The front tongue of a split transformer core is a stack of thin steel leaves that would fan out each time the joint is opened. Design the piece that holds them together.

Take the middle of the joint as y = 0, with the tongue running toward -y. The stack is 8.86 mm thick, up to 0.3 mm more with thick strip, and 17 mm high; the six leaves on each face are only 15 mm high. The mating cap reaches to y = -6 when closed and must not be touched. Rubber is cast round the tongue from y = -15 onward; the mould shuts on your piece, and resin is poured inside it to stop the rubber from creeping along the leaves.

The stack carries alternating flux, so no closed metal path may surround it. The piece slides on from the tongue's end. The joint is opened only a few times in its life, in damp and dusty boards. 2,000 a year are needed.

A short band round the tongue holds the leaves and gives the mould a firm face. I fold it from 1 mm C260 brass, laser-cut, with 0.8 mm inner radii. That needs no dedicated die.

The inside is 9.26 x 17.2 mm. The 0.4 mm of play across the leaves accepts a thick stack and still lets the band slide on; resin takes up what is left. A 2 mm seam along the underside breaks the electrical path, since a closed band would be a shorted turn round the flux. The resin must fill this seam too, flush with the brass from y = -25 to y = -13, so that the mould shuts on an unbroken face.

It runs from y = -25 to y = -8. That buries 10 mm in the rubber, leaves 7 mm in the open, part of it for the mould to shut on, and stays 2 mm clear of the cap.

The part in CadQuery (millimetres):

```python
"""Ferrule."""

import cadquery as cq

LEAVES = 24
LEAF_T = 0.35
LEAF_PITCH = 0.37
PACK_W = (15, 17, 17, 15)  # the four packs, from the window outward
STACK = (LEAVES - 1) * LEAF_PITCH + LEAF_T
BRASS_T, BRASS_R, SEAM = 1, 0.8, 2
BRASS_ROOT = 25
FERRULE_END = -8
BAND_PLAY, ROOF_PLAY = 0.4, 0.1  # the first, all on the outer side, takes strip 0.03 over size; the second is left both above and below the 17 mm leaves
BRASS_W, BRASS_H = STACK + BAND_PLAY + 2 * BRASS_T, max(PACK_W) + 2 * (ROOF_PLAY + BRASS_T)
y0 = -BRASS_ROOT
y1 = FERRULE_END

end = cq.Workplane("XZ", origin=(0, y1, 0))
bore = (
    end.rect(STACK + BAND_PLAY, BRASS_H - 2 * BRASS_T)
    .extrude(y1 - y0)
    .edges("|Y")
    .fillet(BRASS_R)
)
seam = end.center(0, -BRASS_H / 2).rect(SEAM, BRASS_H).extrude(y1 - y0)

brass = (
    end.rect(BRASS_W, BRASS_H)
    .extrude(y1 - y0)
    .edges("|Y")
    .fillet(BRASS_R + BRASS_T)
    .cut(bore)
    .cut(seam)
)

result = brass
```
